- On an engraving spindle: mark the zero of a depth dial, carry the dial's M3 locking screw, and lead chips to an extractor hose of 13 mm bore.
- Datum: nose tip on the spindle axis, z up.
- Fixed neck: 25 dia, from z 33, with a radial M3 thread at z 37.5. A ring nut, 35 dia, sits above z 42.
- Dial: 32 dia, z 13 to 31, with a scale of 25 grooves round it at z 13 to 23; it turns, and unscrews downward for removal. Lock it at z 26.5.
- Nose: 22 dia. Chips leave sideways by two 4.5 mm holes at z 3.7.
- The nose tip slides on the work; stay at least 2 mm above it.
- Loads: finger-tight screw, a tug of 10 N on the hose.
- 150 a year.

Clamp, chip ring and hose spout lie in different directions, and 150 a year won't pay for a mould with slides. Printed in PA12 powder it is one piece, and light on the spindle.

An M3 screw holds it to the neck. From there a curved wall, 4 mm thick, runs down outside the dial with 0.5 mm of gap. The dial's grooves are 4 mm apart, and the wall's upright edge away from the spout, right beside them, serves as the mark. The wall keeps its full width, 80° of arc, up to its top: at 0.1 N m, finger-tight, the locking screw pushes with some 170 N, which 7 mm higher would bend a strip 12 mm wide to about 45 MPa, and printed PA12 breaks near 48. The full width brings the stress down to 18 MPa. A boss takes a heat-set M3 insert at the dial's height, since a thread cut in nylon would wear under a screw that is used daily.

At the bottom a full ring, z 3 to 12, surrounds the nose and catches most of the chips. It has the same 33 mm bore as the wall, so the dial still comes out downward. A closed duct leads to an upright spout, 10 mm inside and 12.8 mm outside, which the hose slips over. The spout stands 27 mm from the axis and 60° round from the screws. At 23 mm and 40° it would merge with the wall, and the hose would land on the dial at z 31: it would go on only 4 mm, with nothing to hold it against a tug of 10 N. Here a hose of up to 17 mm outside goes on 23 mm, clear of dial and ring nut, and the 1.9 mm between hose and wall let a cable tie through, which holds it. The ring is 3.5 mm thick, since it alone bears the spout: 10 N at the spout's top, 27.5 mm above the ring's middle, twist it to some 10 MPa, and would twist a ring of 2.5 mm to 18.

CAD program (CadQuery, mm):

```python
"""Pointer. Marks the dial's zero and carries the screw that locks it. Its skirt gathers the chips round the nose, and its spout takes an extractor's hose. The nose's tip, the brief's zero, is at z 366 here."""

import cadquery as cq

CLEAR = {2.5: 2.9, 3: 3.4, 4: 4.5, 5: 5.5, 6: 6.6, 8: 9}
INSERT = {3: (4, 4), 4: (5, 6)}  # diameter and length of heat-set inserts
QUILL_NECK = 25
NECK_Z = 399
DIAL_Z = (379, 397)
POINTER_ARC = 80
POINTER_ZS = (403.5, 392.5)
POINTER_R = (16.5, 20.5)
POINTER_BOSS = 21
SKIRT_R, SKIRT_Z, SPOUT, SPOUT_R, SPOUT_TURN, SPOUT_TOP = 20, (369, 378), (10, 13), 27, 60, 401  # the spout leaves room for the hose and its cable tie

inner, outer = POINTER_R
bottom, top = DIAL_Z[0] - 2, NECK_Z + 8.5
pointer = (
    cq.Workplane("XZ")
    .polyline([
        (QUILL_NECK / 2, NECK_Z + 0.5),
        (inner, NECK_Z + 0.5),
        (inner, bottom),
        (outer, bottom),
        (outer, top),
        (QUILL_NECK / 2, top),
    ])
    .close()
    .revolve(POINTER_ARC, (0, 0), (0, 1))
    .rotate((0, 0, 0), (0, 0, 1), -POINTER_ARC / 2)
    .edges(cq.selectors.RadiusNthSelector(-1))
    .fillet(1)
)

skirt_high = SKIRT_Z[1] - SKIRT_Z[0]
skirt = (
    cq.Workplane("XY", origin=(0, 0, SKIRT_Z[0]))
    .circle(SKIRT_R)
    .circle(inner)
    .extrude(skirt_high)
    .faces("<Z")
    .edges(cq.selectors.RadiusNthSelector(-1))
    .fillet(2)
)

# The spout is made on the x axis, then turned with the skirt
bore, d, high, wall = *SPOUT, SPOUT_TOP - SKIRT_Z[0], (SPOUT[1] - SPOUT[0]) / 2
duct = cq.Workplane("XY", origin=(SKIRT_R - wall, 0, SKIRT_Z[0])).box(
    SPOUT_R - SKIRT_R + wall, bore - 2 + 2 * wall, skirt_high, centered=(False, True, False)
)  # duct between ring and spout
spout = (
    cq.Workplane("XZ", origin=(SPOUT_R, 0, SKIRT_Z[0]))
    .polyline([(0, 0), (d / 2 - wall, 0), (d / 2 - 0.1, wall), (d / 2 - 0.1, high), (0, high)])
    .close()
    .revolve(360, (0, 0), (0, 1))
)
spout_bore = (
    cq.Workplane("XY", origin=(SPOUT_R, 0, SKIRT_Z[0] + wall))
    .circle(bore / 2)
    .extrude(high - wall)
)
duct_bore = cq.Workplane("XY", origin=(SPOUT_R - d, 0, SKIRT_Z[0] + wall)).box(
    d, bore - 2, skirt_high - 2 * wall, centered=(False, True, False)
)
skirt = (
    skirt.union(duct)
    .union(spout)
    .cut(spout_bore)
    .cut(duct_bore)
    .rotate((0, 0, 0), (0, 0, 1), SPOUT_TURN)
)
pointer = pointer.union(skirt)

for z, d in zip(POINTER_ZS, (CLEAR[3], INSERT[3][0])):
    boss = (
        cq.Workplane("YZ", origin=(inner + 0.5, 0, z))
        .circle(3.8)
        .extrude(POINTER_BOSS - inner - 0.5)
    )
    hole = (
        cq.Workplane("YZ", origin=(POINTER_BOSS, 0, z))
        .circle(d / 2)
        .extrude(-(POINTER_BOSS - QUILL_NECK / 2 + 1))
    )
    pointer = pointer.union(boss).cut(hole)

result = pointer
```
